This wheel takes the torque of a servo's third mesh and hands it to the pinion that it sits on.

- Driving pinion: 9 teeth, module 0.4, 20 degrees, shift +0.5, root 3.0 mm, centres 9 mm; 82 N at the teeth at stall.
- Seat: the end of an 11-tooth pinion, module 0.5, shift +0.5, root 4.75 mm, tips ground to 6.1 mm over 2.3 mm. It has to pass 0.6 N m in both directions.
- Along the axis there are 2.9 mm between a turning gear and a fixed bush; the wheel and its pinion float 0.3 mm.
- A 6.8 mm shaft stands 11.25 mm from the axis.
- Greased, indoors. Yearly need: 60,000.

Hertz pressure sets the material here. The normal load of 87 N on a 2.2 mm face, with flank radii of 0.62 and 2.46 mm, gives about 1700 MPa. Brass or soft steel would pit, so this is 42CrMo4, hardened through to 48 HRC.

At module 0.4 the 9 mm centres leave 36 teeth, with a shift of −0.5. The 14.8 mm tip passes the neighbouring shaft by 0.45 mm. Teeth cut 0.05 mm thin keep the mesh free if the centres come out slightly short.

The 2.2 mm thickness uses the room that is left after float and running gaps.

For 0.6 N m a smooth press fit on so short a seat would be doubtful. The bore is broached to the pinion's tooth form instead, so the flanks drive, and 0.015 mm of interference on the tips keeps it centred. The blank is a plain disc, turned, broached and hobbed before hardening.

The part in CadQuery (millimetres):

```python
"""Third wheel."""

import math
import cadquery as cq


class Gear:
    def __init__(self, module, teeth, shift, tip_d, backlash, angle=20):
        self.module = module
        self.teeth = teeth
        self.shift = shift
        self.tip_d = tip_d
        self.backlash = backlash
        self.angle = angle


FINE_BACKLASH = 0.05  # off the teeth of the first three wheels, for the scatter of the moulded centres
WHEEL_3 = Gear(0.4, 36, -0.5, 14.8, FINE_BACKLASH)
PINION_3 = Gear(0.5, 11, 0.5, 6.95, 0.02)
WHEEL_PRESS = 0.015
WHEEL_3_T = 2.2
SEAT_3_D = 6.1


def polar(r, angle):
    return r * math.cos(angle), r * math.sin(angle)


def root_d(gear):
    return gear.module * (gear.teeth - 2.5 + 2 * gear.shift)


def flank(gear, foot_d=None):
    """Radius and half angle of a tooth at its foot, and at the start, middle and end of its involute."""
    pressure = math.radians(gear.angle)
    base, foot, tip = gear.module * gear.teeth / 2 * math.cos(pressure), (foot_d or root_d(gear)) / 2, gear.tip_d / 2
    at_base = (math.pi / 2 + 2 * gear.shift * math.tan(pressure) - gear.backlash / gear.module) / gear.teeth + math.tan(pressure) - pressure
    start = max(base, foot)
    rolls = [(r, math.acos(base / r)) for r in (start, (start + tip) / 2, tip)]
    return [(foot, at_base)] * (foot < base) + [(r, at_base - math.tan(roll) + roll) for r, roll in rolls]


def teeth(gear, foot_d=None):
    """A gear's outline, with a tooth on +x."""
    side, pitch = flank(gear, foot_d), 2 * math.pi / gear.teeth
    (foot, foot_half), tip = side[0], side[-1][0]
    outline = cq.Workplane("XY").moveTo(*polar(foot, -foot_half))
    for k in range(gear.teeth):
        middle = k * pitch
        rise, fall = [[polar(r, middle + way * half) for r, half in side] for way in (-1, 1)]
        if len(side) > 3:
            outline = outline.lineTo(*rise[1])
        outline = (
            outline.threePointArc(rise[-2], rise[-1])
            .threePointArc(polar(tip, middle), fall[-1])
            .threePointArc(fall[-2], fall[-3])
        )
        if len(side) > 3:
            outline = outline.lineTo(*fall[0])
        outline = outline.threePointArc(polar(foot, middle + pitch / 2), polar(foot, middle + pitch - foot_half))
    return outline.close()


def keyed_bore(pinion, seat_d):
    """A wheel's broached bore, which grips its pinion's shortened teeth, and the drill that goes before the broach."""
    bore = Gear(pinion.module, pinion.teeth, pinion.shift, seat_d - WHEEL_PRESS, pinion.backlash, pinion.angle)
    return bore, math.ceil(root_d(pinion) * 10 + 0.5) / 10


BORE_3 = keyed_bore(PINION_3, SEAT_3_D)

result = teeth(WHEEL_3).extrude(WHEEL_3_T).cut(teeth(*BORE_3).extrude(WHEEL_3_T))
```
